Design the inboard wall of a wheel drive's gear case. It holds a gearbox and one wheel bearing, whose shafts carry a meshing gear pair. Datum: the wheel axis.
- Bearing: 80 mm spigot, 8 mm long, on the wheel axis; four M10 on a 100 mm circle, at 45°.
- Gearbox: 80 mm spigot, 4 mm long, 112.5 mm ahead at the same height; four M6 on a 100 mm circle, at 45°, screwed into the gearbox from the gear side.
- Both mount on the inboard face.
- Two posts, 30 mm wide, close the case. Their centres are 170 mm ahead and 139 mm behind. Each takes M10 screws 60 mm below and 95 mm above the axis, and an 8 mm dowel 20 mm above it.
- The case floor is 100 mm below, the lid 135 mm above.
- Tooth force peaks at 2.1 kN. The case holds grease in a wet barn.
- Quantity: 100 a year.

What matters here is the distance between two bores, since it sets the gear mesh. I laser-cut the blank from 10 mm S235, then cut both 80 mm seats and the dowel holes in one set-up, so that the 112.5 mm doesn't depend on clamping the plate twice.

The plate is 339 × 235 mm, flush with the posts' outer edges and filling the height from floor to lid. Its 10 mm takes the bearing's 8 mm spigot whole and gives the four M10 bearing bolts over six turns of thread. Between the two seats 32.5 mm of plate remain, ample for 2.1 kN in its own plane.

The gearbox screws pass through 6.6 mm holes. The post screws get 11 mm of clearance, because the 8.05 mm dowel holes do the locating. Zinc plating protects the plate without filling the seats as paint would.

CAD program (CadQuery, mm):

```python
"""Inner cheek. x points to the rear, y up; the wheel axis is at x 195, y 150, not at the origin."""

import math
import cadquery as cq

LENGTH = 1190
TAIL = LENGTH / 2
PLATE = 10
FLOOR_Z = 40
FRAME_TOP = 285
FLOOR_TOP = FLOOR_Z + PLATE
ARCH_Y = 350
WHEEL_D = 300
AXLE_Y = TAIL - 400
AXLE_Z = WHEEL_D / 2
MODULE = 2.5
PINION_TEETH = 18
GEAR_TEETH = 72
MOTOR_Y = AXLE_Y - MODULE * (PINION_TEETH + GEAR_TEETH) / 2
CHEEK_YS = (10, ARCH_Y - 1)
POST = (45, 30, FRAME_TOP - FLOOR_TOP)
POST_YS = (CHEEK_YS[0] + POST[1] / 2, CHEEK_YS[1] - POST[1] / 2)
POST_SCREW_UPS, POST_DOWEL_UP, DOWEL_D = (40, 195), 120, 8
BEARING_PCD = 100
BEARING_PILOT = (80, 8)
GEARBOX_PILOT = 80
GEARBOX_PCD = 100
CLEAR = {3: 3.4, 4: 4.5, 5: 5.5, 6: 6.6, 8: 9, 10: 11, 12: 13.5}
SIDES = (1, -1)


def grid(x, y, centre=(0, 0)):
    """The corners of a bolt pattern."""
    return [(centre[0] + i * x / 2, centre[1] + j * y / 2) for i in SIDES for j in SIDES]


def bolt_circle(d, centre=(0, 0)):
    return grid(d / math.sqrt(2), d / math.sqrt(2), centre)


BEARING_BOLTS = bolt_circle(BEARING_PCD, (AXLE_Y, AXLE_Z))
GEARBOX_SCREWS = bolt_circle(GEARBOX_PCD, (MOTOR_Y, AXLE_Z))
CHEEK_SCREWS = [(y, FLOOR_TOP + up) for y in POST_YS for up in POST_SCREW_UPS]
CHEEK_DOWELS = [(y, FLOOR_TOP + POST_DOWEL_UP) for y in POST_YS]
DOWEL_SLIP = DOWEL_D + 0.05


def make_outer_cheek():
    return (
        cq.Workplane("XY", origin=(CHEEK_YS[0], FLOOR_TOP, 0))
        .box(CHEEK_YS[1] - CHEEK_YS[0], POST[2], PLATE, centered=False)
        .edges("|Z")
        .fillet(5)
        .faces(">Z")
        .workplane(origin=(0, 0, PLATE))
        .pushPoints([(AXLE_Y, AXLE_Z)])
        .hole(BEARING_PILOT[0])
        .pushPoints(BEARING_BOLTS)
        .hole(10)
        .pushPoints(CHEEK_SCREWS)
        .hole(CLEAR[10])
        .pushPoints(CHEEK_DOWELS)
        .hole(DOWEL_SLIP)
    )


result = (
    make_outer_cheek()
    .faces(">Z")
    .workplane(origin=(0, 0, PLATE))
    .pushPoints([(MOTOR_Y, AXLE_Z)])
    .hole(GEARBOX_PILOT)
    .pushPoints(GEARBOX_SCREWS)
    .hole(CLEAR[6])
)
```
